- The piece is the outer shell of a toy robot's right forearm, a bulky pod that hides the arm's inner frame from the side.
- Datum: the shoulder axis, arm hanging, and the frame's outer face. Sizes in mm.
- Frame: two sockets, 2.5 across, right through its 2.0 wall, 6.5 behind the axis, 25.5 and 36.5 below it.
- An arm block stands 4.2 out from that face, from 4.8 ahead of the axis to 5.4 behind, and 1 to 18.6 below.
- The holder of the robot's power store plugs on behind the frame and pulls off backwards. It stands 2.3 out from the same face, from 10.4 to 30.8 behind the axis, and 28.1 to 39.3 below.
- Room: 24 outward; floor 78 below.
- Only friction holds the arm up, so the shell should weigh under 5 g.
- It plugs on by hand, holds a 15 N pull and is rebuilt often. Dry play.
- Needed: 100,000 a year.

Bulk without weight means a thin shell. I loft a domed pod, 57 mm long and about 18 mm wide, and hollow it to 1.4 mm. Some 25 × 57 × 1.4 mm³ of ABS is 2.1 g; ribs, posts and trim add to that but should leave it well under 5 g.

The rim has to pass the arm block, then may come in towards the frame lower down, as far as the store's holder lets it. It follows a gentle arc of 220 mm radius, 0.5 mm clear of the block at the closest and 0.3 mm clear of the holder. The mould's parting follows the same arc, so no step shows on the side.

Two 3.6 mm posts bridge the gap to the frame, each with a 2.5 mm friction peg. They stand 11 mm apart, which keeps the pod from turning on the arm.

Two cross ribs stiffen the upper end. The lower end is cut at about 30° and closed, as a cuff. Panel lines, pads, a lamp and a square stub dress the outside, and the lamp reaches 16 mm out.

The model, in build123d:

```python
"""Forearm right, drawn as the left one and mirrored at the end.

The origin lies on the shoulder axis, in the robot's middle plane; y runs back and z up.
The frame, here called the carrier, has its outer face at x = 48.2, and at -48.2 once mirrored.
"""

import functools
import math
from build123d import *

WALL, DRAFT, LEAD_IN = 1.4, 1.0, 0.3
RELIEF, GRIP, LAND = 0.1, 0.04, 0.4      # a peg's core is smaller than its socket, and four lands of this width are larger; both grow with a large peg
PEG = 2.5
PEG_LENGTH = 3.0
SCRIBE = 0.6
FOREARM_PEGS = [(6.5, -25.5), (6.5, -36.5)]
CARRIER_X = (44.6, 48.2)
FOREARM = [(0, 6.6, 9.2, 52.7, 53.9), (-3.5, 3.8, 12, 53.1, 56.3), (-9, 1.2, 14.2, 53.1, 59.8), (-16, -0.8, 15, 52.8, 62), (-24, -2.4, 15.2, 52.2, 62.6), (-32, -3, 15.2, 51.4, 61.6),
           (-40, -2.8, 15.2, 50.2, 59.4), (-48, -2, 15, 48.7, 56), (-57, -0.6, 13.6, 46.8, 51.5)]
FOREARM_RIM = (53.3, -6, 220)      # x and z of its highest point, radius
WRIST = [(-10, 8), (25, 8), (25, -64.5), (-10, -44.5)]
FOREARM_SEAMS = (-7.6, -28)
FOREARM_PANELS = [(1.4, 3.6, -17.2, -10.8, 0.6), (10.8, 13, -17.2, -10.8, 0.6), (-1, 1.4, -45.4, -38, 0.8), (5.2, 7.8, -35.6, -18.6, 0.4)]
FOREARM_PADS = [(51.2, 56.6, [(0.4, -19.6), (-2.4, -20.2, 1), (-4.8, -24.5, 2), (-5.6, -31.6, 1.5), (-3.2, -34.2, 1), (0, -33)]),
                (49.8, 55.6, [(12.4, -27), (16.4, -28.6, 1.5), (17.6, -35, 6), (16.4, -41.5, 1.5), (12.4, -42.5)])]
FOREARM_LAMP, FOREARM_STUB, FOREARM_PORT = [(56, -7), (62.2, -8.6, 1), (64.2, -12.4, 2), (63.2, -16.6, 1), (58, -19)], (8.6, -39.4, 5.2), (3.4, 9.4, -48, -43.2, 1.5)
WRIST_BAR = ((-2.9, -52.1), (3.6, -55.9))
SIDE, FRONT, TOP = (lambda u, v, w: Vector(w, u, v)), (lambda u, v, w: Vector(u, w, v)), (lambda u, v, w: Vector(u, v, w))
X, Y, Z = Vector(1, 0, 0), Vector(0, 1, 0), Vector(0, 0, 1)
CUT = Mode.SUBTRACT


def rect(u0, u1, v0, v1, r=0):
    return [(u0, v0, r), (u1, v0, r), (u1, v1, r), (u0, v1, r)]


def centred(u, v, width, height, r=0):
    return rect(u - width / 2, u + width / 2, v - height / 2, v + height / 2, r)


def both_sides(half):
    """An outline from its half at positive u."""
    return half + [(-p[0], *p[1:]) for p in reversed(half) if p[0]]


def strip(a, b, width, r=0):
    across = (Vector(*b) - Vector(*a)).normalized().cross(Z) * (width / 2)
    return [(*tuple(Vector(*p) + across * k)[:2], r) for p, k in ((a, 1), (b, 1), (b, -1), (a, -1))]


def sketch(view, outline, level, inset=0.0):
    """The outline with its corner radii, drawn at that level and set in all round."""
    points = [Vector(*p[:2]) for p in outline]
    hand = math.copysign(1, sum(a.cross(b).Z for a, b in zip(points, points[1:] + points[:1])))
    corners = []
    for k, point in enumerate(points):
        into, onward = (point - points[k - 1]).normalized(), (points[(k + 1) % len(points)] - point).normalized()
        point = point + Z.cross(into + onward) * (hand * inset / (1 + into.dot(onward)))
        turn = math.atan2(into.cross(onward).Z, into.dot(onward))
        radius = outline[k][2] if len(outline[k]) > 2 else 0
        radius = radius and max(radius - inset * hand * math.copysign(1, turn), 0.15)
        reach, rise = radius * math.tan(abs(turn) / 2), radius * (1 / math.cos(turn / 2) - 1)
        arc = [point - into * reach, point + (onward - into).normalized() * rise, point + onward * reach] if radius else [point]
        corners.append([view(p.X, p.Y, level) for p in arc])
    edges = []
    for corner, following in zip(corners, corners[1:] + corners[:1]):
        edges += [Edge.make_three_point_arc(*corner)] if len(corner) == 3 else []
        edges.append(Edge.make_line(corner[-1], following[0]))
    return Wire(edges)


def prism(view, outline, start, end, inset=0.0, draft=DRAFT, edge=0.0, bevel=0.0):
    """The outline drawn out from start to end, where it is narrower by the draft and may have a round or bevelled edge."""
    way, slope = math.copysign(1, end - start), math.tan(math.radians(draft))
    narrow = inset + abs(end - start) * slope
    levels = [(start, inset), (end - way * bevel, narrow - bevel * slope), (end, narrow + bevel)] if bevel else [(start, inset), (end, narrow)]
    solid = Solid.make_loft([sketch(view, outline, *level) for level in levels], ruled=True)
    if edge:
        solid = solid.fillet(edge, solid.faces().sort_by(Axis((0, 0, 0), view(0, 0, way)))[-1].edges())
    return solid


def pad(view, outline, start, end, **form):
    add(prism(view, outline, start, end, **form))


def pocket(view, outline, start, end, **form):
    add(prism(view, outline, start, end, **form), mode=CUT)


def turned(at, way, profile):
    """A body of revolution about the line from at along way; profile: (radius, distance) corners, with radii."""
    return Plane(Vector(at), z_dir=way).location * Solid.revolve(Face(sketch(FRONT, profile, 0)), 360, Axis.Z)


def rod(at, way, d, length, draft=0.0):
    """A cylinder that widens by the draft as it leaves at."""
    return turned(at, way, [(0, 0), (d / 2, 0), (d / 2 + length * math.tan(math.radians(draft)), length), (0, length)])


def pin(at, way, d, length, root=0.5, lead_in=LEAD_IN):
    return turned(at, way, [(0, -root), (d / 2, -root), (d / 2, length - lead_in), (d / 2 - lead_in, length), (0, length)])


def peg(at, way, d=PEG, length=PEG_LENGTH, root=0.5):
    """A friction peg for a socket of diameter d, with a pilot. Its lands hold 25 to 40 N by size and stay under the yield of ABS, so they spring back at each rebuild.
    The toolmaker leaves them small, and eases their grooves until the first shots hold so."""
    size = max(d / PEG, 1)
    half, grip = LAND * size / 2, GRIP * size
    cross = both_sides([(half, -d), (half, -half), (d, -half), (d, half), (half, half), (half, d)])
    crests = pin(at, way, d + grip, min(length, PEG_LENGTH) * 0.75, root, (grip + RELIEF) / 2 + 0.02)
    add(pin(at, way, d - RELIEF, length, root, LEAD_IN - RELIEF).fuse(crests & Plane(Vector(at), z_dir=way).location * prism(TOP, cross, -root - 1, length, draft=0)))


def scribe(line, under):
    """A panel line: what lies in line, down to the body under the skin."""
    add(line.cut(under), mode=CUT)


@functools.cache
def forearm_body(inset):
    """The forearm's pod, or the body that lies that far under its skin and runs out through the rim."""
    sections = []
    for z, front, back, rim, crest in FOREARM[inset > 0.8:]:
        middle, half, high = (front + back) / 2, (back - front) / 2 - inset, crest - rim - inset * 1.1
        points = [Vector(rim + high * b, middle + half * a, z) for a, b in ((-1, 0), (-0.84, 0.55), (-0.45, 0.91), (0, 1), (0.45, 0.91), (0.84, 0.55), (1, 0))]
        arch = Edge.make_spline(points, [Vector(1, 0.12, 0), Vector(-1, 0.12, 0)], parameters=list(range(7)))
        past = [p + Vector(-1, way * 0.12, 0) * 1.5 for p, way in ((points[-1], 1), (points[0], -1))] if inset > 0 else []
        corners = [points[-1], *past, points[0]]
        sections.append(Wire([arch, *(Edge.make_line(a, b) for a, b in zip(corners, corners[1:]))]))
    return Solid.make_loft(sections)


def forearm_rim():
    """The drum on which the pod's rim lies."""
    x, z, radius = FOREARM_RIM
    return rod((x - radius, -30, z), Y, 2 * radius, 70).rotate(Axis((x - radius, 0, z), Y), 180)


@functools.cache
def make_forearm_left():
    wrist = lambda inset: prism(SIDE, WRIST, 44, 70, inset=inset)
    skin = forearm_body(0.35)
    with BuildPart() as arm:
        add(forearm_body(0) & wrist(0))
        for z in FOREARM_SEAMS:
            scribe(prism(SIDE, centred(6, z, 30, SCRIBE), 66, 48, draft=0), skin)
        for panel in FOREARM_PANELS:
            scribe(prism(SIDE, rect(*panel), 66, 52), skin)
        for start, end, outline in FOREARM_PADS:
            pad(SIDE, outline, start, end, bevel=0.6)
        add(prism(FRONT, FOREARM_LAMP, 0, 14, draft=0) & prism(SIDE, rect(5.2, 8.8, -20, -5), 55, 66, draft=2))
        pad(SIDE, centred(*FOREARM_STUB, FOREARM_STUB[2], 0.4), 54, 62.4)
        for y, z in ((-0.4, -49.4), (4.4, -52.2)):
            pad(SIDE, strip((y, z), (y - 1.8, z - 3.2), 1.2), 47, 50.6)
        pad(SIDE, strip(*WRIST_BAR, 1.3), 47, 50.4)
        add(forearm_body(WALL) & wrist(WALL), mode=CUT)
        add(forearm_rim(), mode=CUT)
        pocket(SIDE, centred(*FOREARM_STUB[:2], FOREARM_STUB[2] - 2.4, FOREARM_STUB[2] - 2.4), 62.5, 59.6)
        pocket(SIDE, rect(*FOREARM_PORT), 60, 51)
        # Ribs, and the posts that plug into the carrier
        for z, start in ((-6, 53.6), (-12, 54)):
            add(prism(SIDE, centred(7, z, 24, 1.3), 64, start, draft=0.6) & forearm_body(0.7))
        for y, z in FOREARM_PEGS:
            add(rod((CARRIER_X[1], y, z), X, 3.6, 16, 0.6) & prism(SIDE, rect(-9, 20, -50, 0), 40, 54).fuse(forearm_body(0.7)))
            peg((CARRIER_X[1], y, z), -X)
    return arm.part


piece = make_forearm_left()

with BuildPart() as mirrored:
    add(piece.mirror(Plane.YZ))

result = mirrored.part
```
